This captive screw pulls a spring arm down to hold a cold plate on its processor; there are six in each, 120,000 a year. It catches an upright M3 stud with 3 mm of thread above a shoulder, and must stop on that shoulder, at 1.1 to 1.5 N m from a T20 driver, with its head's underside 29.96 mm above it. On the way down it passes a collar of 5.3 mm bore, the arm's 5.6 mm eye and a 5.5 mm hole in the base. The arm pulls back with up to 330 N. Undone, the screw must rise clear of the stud but stay in the plate: a size 4 E-clip (DIN 6799, 0.7 mm thick) on it stops against the base, 5.4 mm above the shoulder. Raised, it may not reach below the lid's top, 3.1 mm above the shoulder.

Since the studs stand up, the screw carries the inner thread: M3, 4.5 mm deep for 3 mm of stud, behind a mouth countersunk to 3.9 mm that leads it on. The end face stops on the shoulder, so the length under the head, 29.96 mm, sets the spring's travel and is held closely.

The clip's groove starts 1.5 mm from the end. Against the base, the screw's end is then 5.4 - 0.7 - 1.5 = 3.2 mm above the shoulder: 0.2 clear of the stud and 0.1 above the lid's top.

That groove is the weak section, 4 mm outside and 3 mm inside, or 5.5 mm2. At 1.5 N m the thread presses the end on the shoulder with about 2.5 kN, which makes at most 455 MPa there. The torque adds up to 175 MPa of shear, and together they come to about 550 MPa. So I use 23MnB4 hardened to class 10.9, which yields at 940 MPa, nickel plated. The blank is cold headed, with a head 9 mm across and 3.3 high; the end is faced, countersunk, tapped and grooved on a lathe.

The model, in CadQuery:

```python
"""Mounting screw, head up. Its origin is the head's underside, so the end that stops on the stud's shoulder is at z = -29.96.

The heights BASE_Z to KEEPER_Z count from the processor's underside, before the screw is tightened.
"""

from math import radians, tan
import cadquery as cq

DRILL_POINT = 140
BASE_T = 3
RELIEF_DEPTH = 0.5
PAD_H = 1.8
SEAT_H = 19.7
PLATE_T = 2.66
ARM_BEND = 1.7  # at the collars' rims; the two middle arms then pull with 330 N each and the corner arms with 150 and 215 N, two of each: 1.4 kN in all
HEAD_D, HEAD_H, HEAD_R, SHANK_D = 9, 3.3, 1, 5
DRIVE_D, DRIVE_DEPTH, DRIVE_MOUTH = 3.95, 2.4, 6  # ISO 10664 T20
STUD_D, STUD_PITCH, STUD_L = 3, 0.5, 3
STUD_MOUTH, STUD_DEPTH, TAP_DEPTH, TIP_EDGE = 3.9, 4.5, 6, 0.1  # the countersunk mouth leads the screw on to its stud
CLIP_SEAT, CLIP_T, CLIP_GROOVE, TIP_L = 4, 0.7, 0.75, 1.5  # DIN 6799 4
COLLAR_T = 1.4
LIFT = STUD_L - ARM_BEND + 0.2  # the screws can rise clear of their studs, with some to spare, while the base lies on the lid
CHIP_H = 4
BASE_Z = CHIP_H + PAD_H
SEAL_Z = BASE_Z + BASE_T
PLATE_Z = SEAL_Z + SEAT_H
HEAD_Z = PLATE_Z + PLATE_T + COLLAR_T
KEEPER_Z = BASE_Z + RELIEF_DEPTH - LIFT - CLIP_T
SHANK_L = HEAD_Z - KEEPER_Z + TIP_L


def drilled(d, depth):
    """A blind hole up from z = 0, ending in the drill's point."""
    return (
        cq.Workplane("XZ")
        .polyline([(0, 0), (d / 2, 0), (d / 2, depth), (0, depth + d / 2 / tan(radians(DRILL_POINT / 2)))])
        .close()
        .revolve(360, (0, 0, 0), (0, 1, 0))
    )


def six_lobes(across):
    return (
        cq.Sketch()
        .circle(0.44 * across)
        .parray(0.535 * across, 30, 360, 6)
        .circle(0.175 * across, mode="s")
        .reset()
        .parray(0.4 * across, 0, 360, 6)
        .circle(0.1 * across)
        .reset()
        .clean()
    )


shank, end, groove = SHANK_D / 2, -SHANK_L, TIP_L - SHANK_L
points = [
    (0, end + STUD_MOUTH / 2), (STUD_MOUTH / 2, end), (shank - TIP_EDGE, end), (shank, end + TIP_EDGE),
    (shank, groove), (CLIP_SEAT / 2, groove), (CLIP_SEAT / 2, groove + CLIP_GROOVE), (shank, groove + CLIP_GROOVE),
    (shank, 0), (HEAD_D / 2, 0), (HEAD_D / 2, HEAD_H), (DRIVE_MOUTH / 2, HEAD_H), (0, HEAD_H - DRIVE_MOUTH / 4),
]
profile = cq.Sketch().polygon(points + points[:1])
for corner, r in (((HEAD_D / 2, HEAD_H), HEAD_R), ((HEAD_D / 2, 0), 0.3), ((shank, 0), 0.2)):
    profile = profile.reset().vertices(cq.NearestToPointSelector((*corner, 0))).fillet(r)
profile.reset()

drive = cq.Workplane("XY", origin=(0, 0, HEAD_H)).placeSketch(six_lobes(DRIVE_D)).extrude(-DRIVE_DEPTH)
stud = cq.Workplane("XY", origin=(0, 0, end)).circle(STUD_D / 2).extrude(STUD_DEPTH, both=True)

result = (
    cq.Workplane("XZ")
    .placeSketch(profile)
    .revolve(360, (0, 0, 0), (0, 1, 0))
    .cut(drive)
    .cut(drilled(STUD_D - STUD_PITCH, TAP_DEPTH).translate((0, 0, end)))
    .cut(stud)
)
```
